- Carries the encoder's magnet ring on a motor shaft. The joint's angle is read from it, so it must never slip, not even when the brake stops the shaft from 3,000 rpm.
- Datum: shaft axis; distances run rearward from the brake's mounting face.
- Shaft: Ø15 with two flats 13.6 apart, ending at 18.2.
- Brake: its steel body ends at 10 and has a Ø24 bore. Its own hub, Ø19, ends at 7 and may shift a little on the flats; keep clear of it.
- Magnet ring 17 × 28 × 4, from 14.2 to 18.2, bonded on. Its field must not be disturbed.
- The sensor stands at radius 14.9 beside the ring.
- The hub goes on after the brake, and is fixed from the side.
- 9,000 a year.

Steel under the ring would draw off its field, so the hub has to be non-magnetic. Free-cutting brass is, and it holds small threads well. At 9,000 a year it is a quick job from bar.

The hub runs from 7.5 to 18.2 mm. That leaves 0.5 mm to the brake's hub, whose small movements then cannot reach the magnet, and ends flush with the shaft. The front part is Ø23 and turns inside the brake's Ø24 bore. The ring sits against a shoulder on a Ø16.95 seat, with 0.05 mm of play for the adhesive.

Two M2.5 set screws bear on the shaft's flats from opposite sides. They sit at 12 mm, behind the brake's end face and in front of the ring, so a key reaches them. The Ø23 body gives each about 4 mm of thread. They are of A2 stainless steel, because ordinary steel within 1 mm of the ring would draw off its field too, and go in with thread lock so that they can't work loose.

The model, in CadQuery:

```python
"""Magnet hub. Z = 0 is the brake's mounting face, on the shaft's axis; rearward is -Z."""

import cadquery as cq

BOND = 0.05
BEARING_BOND = 0.02

REAR_BEARING = (15, 24, 5)
BRAKE_HUB = 7
MAGNET = (17, 28, 4)
MAGNET_AT = 14.2
MAGNET_HUB_D, MAGNET_HUB_GAP, SET_SCREW, SET_SCREW_AT = 23, 0.5, (2.5, 4), 12  # the magnet's hub stands clear of the brake's
MAGNET_END, MAGNET_HUB_FRONT, MAGNET_HUB_BORE = -MAGNET_AT - MAGNET[2], -BRAKE_HUB - MAGNET_HUB_GAP, REAR_BEARING[0] + BEARING_BOND  # the first two are z, from the brake's mounting face; the third is a diameter
MAGNET_HUB_PROFILE = [(MAGNET_HUB_BORE, MAGNET_HUB_FRONT), (MAGNET_HUB_D, MAGNET_HUB_FRONT), (MAGNET_HUB_D, -MAGNET_AT),
                      (MAGNET[0] - BOND, -MAGNET_AT), (MAGNET[0] - BOND, MAGNET_END), (MAGNET_HUB_BORE, MAGNET_END)]


def make_magnet_hub():
    # flush with the shaft's end, with a set screw on each flat
    hub = (
        cq.Workplane("XZ")
        .polyline([(d / 2, z) for d, z in MAGNET_HUB_PROFILE])
        .close()
        .revolve(360, (0, 0, 0), (0, 1, 0))
        .faces(">Z").edges().chamfer(0.3)
        .faces("<Z").edges(cq.selectors.RadiusNthSelector(-1)).chamfer(0.3)
    )
    set_screws = (
        cq.Workplane("YZ", origin=(0, 0, -SET_SCREW_AT))
        .circle(SET_SCREW[0] / 2)
        .extrude(MAGNET_HUB_D, both=True)
    )
    return hub.cut(set_screws)


result = make_magnet_hub()
```
